Two inductive switches stop a laser cutter's lifting bed just past the ends of its stroke, and a fitter must be able to shift each one up to 7 mm up or down; this part, 600 a year, lies between the switch's plate and a bulkhead of thin sheet. For the upper switch, measured from its centre line, the bulkhead has two M4 nuts 31 mm below and 20 mm apart, and a frame beam begins 28 mm above; the lower switch has its two nuts 31 mm above its centre line. The switch's plate is 4 mm thick and reaches 16 mm above and below the centre line, its two M4 x 10 screws sit 9 mm above and below that line, sideways midway between the nuts, on 0.5 mm washers, and the load is only the 25 g switch and the machine's vibration.

Height and sensing gap have to be set separately, or correcting one would upset the other. The switch's own plate sets the gap, and this slide sets the height.

It is a flat of S235, 64 x 38 x 6 mm, laser-cut with two tapped holes. The thickness comes from the screws: 10 mm less the plate and washer leaves 5.5 mm, so they are well engaged and stop 0.5 mm short of the bulkhead.

Two upright slots, 18.5 x 4.5 mm, give an M4 screw 7 mm each way. Even at the end of the slot nearest the switch, the screw is 24 mm from the centre line. Its washer clears the switch's plate by 4 mm, so the slide can be reset without taking the switch off.

On the other side the slide reaches only 17 mm past the centre line. Raised by 7 mm it is still 4 mm below the beam. Turned half round, the same piece serves the lower switch.

The model, in CadQuery:

```python
"""Limit slide."""

import cadquery as cq

SIDES = (-1, 1)
SEAM_Z = 800
TUBE = 40
BLOCK_H = 28
RAIL_BED_T = 8
CARRIAGE_T = 12
CARRIAGE_Z = SEAM_Z + RAIL_BED_T + BLOCK_H
BEAM_Z = CARRIAGE_Z + CARRIAGE_T
ALUMINIUM_GAP = 1
Y_HOME_Z = BEAM_Z - ALUMINIUM_GAP
SENSOR_SLOTS = [(side * 9, SEAM_Z - TUBE / 2 - Y_HOME_Z) for side in SIDES]
LIMIT_SLIDE_T = 6
LIMIT_SLIDE_SLOTS = [(31, -10), (31, 10)]
LIMIT_SETTING = 7


def make_limit_slide():
    """Lies under a limit switch's plate; its slots set the height at which the bed stops.

    Its origin is on the switch's centre line, in the face that meets the switch's plate.
    +x points down at the upper switch, and up at the lower one.
    """
    u0, u1 = -17, LIMIT_SLIDE_SLOTS[0][0] + LIMIT_SETTING + 9
    return (
        cq.Workplane("XY", origin=(0, 0, -LIMIT_SLIDE_T))
        .center((u0 + u1) / 2, 0)
        .rect(u1 - u0, 2 * 19)
        .extrude(LIMIT_SLIDE_T)
        .edges("|Z")
        .fillet(3)
        .copyWorkplane(cq.Workplane("XY"))
        .pushPoints([(u, 0) for u, _ in SENSOR_SLOTS])
        .circle(4 / 2)  # M4
        .cutBlind(-LIMIT_SLIDE_T)
        .copyWorkplane(cq.Workplane("XY"))
        .pushPoints(LIMIT_SLIDE_SLOTS)
        .slot2D(2 * LIMIT_SETTING + 4.5, 4.5)
        .cutBlind(-LIMIT_SLIDE_T)
    )


result = make_limit_slide()
```
